- What it does: closes the rear of a servo motor over the encoder and carries the cable connector.
- Datum: the joint face, on the shaft axis, with y up.
- Joint: a 46.98 mm spigot with an O-ring enters 4.5 mm. Threads M3 for the cover lie beyond the joint at (±24.5, 14.7) and (±14.7, -24.5).
- Inside: encoder 36 mm across with its plug's leads reaching 38.5 mm back; leads looped round it out to 21.5 mm radius. The encoder's torque arm and its two screws reach 22.8 mm radius, up to 7.3 mm back.
- Connector: 28.4 mm square base on a flat 28 mm above the axis, centred 20.3 mm behind the datum. Four M3 screws on a 23.6 mm square reach 3.4 mm in, outside a 23 mm seal ring. Leads rise through its 17 mm bore.
- Customers turn the connector by hand, against about 2 N m.
- Long drivers pass the corners at (±22.3, ±22.3). Width limit 55 mm.
- Dust-protected; 10,000 a year.

The cover is a deep cup with a pad on top, and it has to be dust-protected and stiff under a hand on the connector. A die casting in A380, drawn along the axis, gives cup, pad and foot in one shot.

The room inside is 45.8 mm across behind the spigot's bore and narrows with its draft, which clears the looped leads. Away from pad and foot, the walls come out between 2 and 2.8 mm.

The foot is 6 mm thick and cross-shaped, so the corners stay open for drivers. Only the joint and its 47 mm bore are turned. The bore runs 8 mm deep, so that it clears the torque arm and its screws by 0.7 mm.

The pad is cast up to 1.1 mm high and milled flat at 28 mm, since the connector's ring seals on it. An 18 mm hole passes the leads. The four M3 threads lie outside that ring, so they must be blind: 4.5 mm of thread in a 5.5 mm hole stops short of the inside.

The part in CadQuery (millimetres):

```python
"""Encoder cover."""

import math
import cadquery as cq

SIDE = 55
FLANGE_T = 9
HOUSING_L = 122
PLATE_T = 9
COVER_L = 42.5
PLATE_AT = FLANGE_T + HOUSING_L
COVER_AT = PLATE_AT + PLATE_T
ARM_W = 35.5  # the four arms of the cross
RELIEF_R = 4.7  # corner reliefs, for the mounting screws
GROOVE_W, GROOVE_DEEP, GROOVE_Y = 8, 2, 8.4
EDGE_R = 0.5
DRAFT = 1
M3, M3_CORE, M3_CLEAR = 3, 2.5, 3.4
REAR_SCREWS = [(-24.5, 14.7), (24.5, 14.7), (-14.7, -24.5), (14.7, -24.5)]
COVER_BORE = 47
FOOT_T = 6
COVER_D, COVER_END_R, COVER_WALL = 51.2, 2.4, 2.7
PAD_H, PAD_R = 28, 3.3  # the pad's face above the shaft; its edges
BAND_W, BAND_Y, BAND_PROUD = 36.1, 23, 0.3  # the top of the pad stands out as a band, at its sides and behind
PAD_STOCK = 1.1  # cast above the face at the foot
LEAD_HOLE, COVER_BORE_L = 18, 8
PAD_TAP, PAD_DRILL = 4.5, 5.5  # blind, since they lie outside the connector's seal
SWIVEL_AT = 160.3
BASE_HOLES = 23.6


def lean(height, degrees):
    return height * math.tan(math.radians(degrees))


def cross_outline():
    """The section that housing, rear plate and the cover's foot share."""
    return (
        cq.Sketch()
        .rect(SIDE, ARM_W)
        .rect(ARM_W, SIDE)
        .clean()
        .vertices("not (>X or <X or >Y or <Y)")
        .fillet(RELIEF_R)
        .reset()
        .rarray(SIDE, 2 * GROOVE_Y, 2, 2)
        .slot(GROOVE_W - 2 * GROOVE_DEEP, 2 * GROOVE_DEEP, angle=90, mode="s")
        .reset()
        .vertices(">X or <X or >Y or <Y")
        .fillet(EDGE_R)
        .reset()
    )


def cast_cross(height):
    return cq.Workplane("XY").placeSketch(cross_outline()).extrude(height, taper=DRAFT)


def cover_room():
    """(radius, z) inside the cover: the bore for the spigot, then the cast wall."""
    bore, wall, deep = COVER_BORE / 2, COVER_D / 2 - COVER_WALL, COVER_L - COVER_WALL
    return [(bore + 0.3, 0), (bore, 0.6), (bore, COVER_BORE_L), (wall, COVER_BORE_L + 1.5), (wall - lean(deep - COVER_BORE_L - 1.5, 1.5), deep)]


def pad_band():
    outline = cq.Sketch().rect(BAND_W, 2 * (PAD_H + PAD_STOCK)).vertices().fillet(PAD_R).reset()
    side = (
        cq.Workplane("YZ")
        .polyline([(BAND_Y, 0), (2 * PAD_H, 0), (2 * PAD_H, COVER_L), (BAND_Y + lean(COVER_L, DRAFT), COVER_L)])
        .close()
        .extrude(BAND_W, both=True)
    )
    return (
        cq.Workplane("XY")
        .placeSketch(outline)
        .extrude(COVER_L, taper=DRAFT)
        .faces(">Z")
        .edges()
        .fillet(COVER_END_R)
        .intersect(side)
    )


def cover_shell():
    """The cover as it is cast, before the pad is milled and the holes are drilled."""
    outline = (
        cq.Sketch()
        .circle(COVER_D / 2)
        .push([(0, PAD_H / 2)])
        .rect(ARM_W - 0.4, PAD_H)
        .reset()
        .clean()
        .vertices(cq.selectors.BoxSelector((-SIDE, 1, -1), (SIDE, PAD_H - 1, 1)))
        .fillet(2)
        .reset()
        .vertices(">Y")
        .fillet(PAD_R)
        .reset()
    )
    room = (
        cq.Workplane("XZ")
        .polyline([(0, 0), *cover_room(), (0, COVER_L - COVER_WALL)])
        .close()
        .revolve(360, (0, 0), (0, 1))
        .faces(">Z")
        .edges()
        .fillet(1.5)
    )
    return (
        cq.Workplane("XY")
        .placeSketch(outline)
        .extrude(COVER_L - BAND_PROUD, taper=DRAFT)
        .faces(">Z")
        .edges()
        .fillet(COVER_END_R)
        .union(pad_band())
        .union(cast_cross(FOOT_T))
        .cut(room)
    )


pad = cq.Workplane(cq.Plane(origin=(0, PAD_H, SWIVEL_AT - COVER_AT), xDir=(1, 0, 0), normal=(0, 1, 0)))
cover = (
    cover_shell()
    .cut(pad.rect(2 * SIDE, 2 * SIDE).extrude(PAD_H))
    .cut(cq.Workplane("XY").pushPoints(REAR_SCREWS).circle(M3_CLEAR / 2).extrude(COVER_L))
    .copyWorkplane(pad)
    .hole(LEAD_HOLE, PAD_H)
    .rarray(BASE_HOLES, BASE_HOLES, 2, 2)
    .hole(M3, PAD_TAP)
    .rarray(BASE_HOLES, BASE_HOLES, 2, 2)
    .hole(M3_CORE, PAD_DRILL)
)

result = cover
```
